A zinc door swings through 36 degrees on this pin, which has to stay in a plastic block for the life of a drive tray. All holes are 2.0 mm and in line. Measured either way from the hinge's middle, the pin passes a block lug at 5.1 to 7.3, a door ear centred on 9, and the block's outer wall at 10.2 to 12.9, beyond which nothing may stand out. With 20 N on the end of the open door, each ear loads the pin with 107 N. It goes in from above, last, through a spring's coil; 200,000 are made a year.

Bending sets the material. Between lug and wall the 107 N gives 107 × 2.8 × 2.6 / 5.4 = 144 N mm, and at 1.95 diameter that is about 200 MPa. Cold-headed 23MnB4, hardened, carries this with a wide margin and resists wear in the zinc ears; blackening protects it.

At 1.95 the shank lets the ears turn freely, with 0.05 of play. The top 1.8 mm has a straight knurl, 2.2 over its crests, which bites into the wall's 2.0 hole and holds the pin without a clip or screw. The knurl is on that end only, so the rest passes all the other holes.

The length of 25.4 leaves both ends about 0.2 inside the block. The leading end tapers over 0.9, to find its way through coil, ears and lugs.

CAD program (CadQuery, mm):

```python
"""Hinge pin, upright as fitted: z = 0 at its pointed lower end, so the hinge's middle is at z = 12.7."""

import cadquery as cq

PLAY = 0.1
FIT = 2 * PLAY  # length of the cone between shank and knurl
HINGE_D, HINGE_PLAY = 2, 0.05
HINGE_L, HINGE_POINT, KNURL_D, KNURL_L = 25.4, 0.9, 2.2, 1.8  # the pin's head, over the crests of its straight knurl, bites in the block's top wall


def hinge_pin_profile():
    """Half the section of the hinge pin, from its pointed end to its knurled head."""
    shank, head, neck = (HINGE_D - HINGE_PLAY) / 2, KNURL_D / 2, HINGE_L - KNURL_L
    return [(0, 0), (shank - HINGE_POINT / 3, 0), (shank, HINGE_POINT), (shank, neck - FIT), (head, neck), (head, HINGE_L), (0, HINGE_L)]


pin = cq.Workplane("XZ").polyline(hinge_pin_profile()).close().revolve(360, (0, 0, 0), (0, 1, 0))

result = pin
```
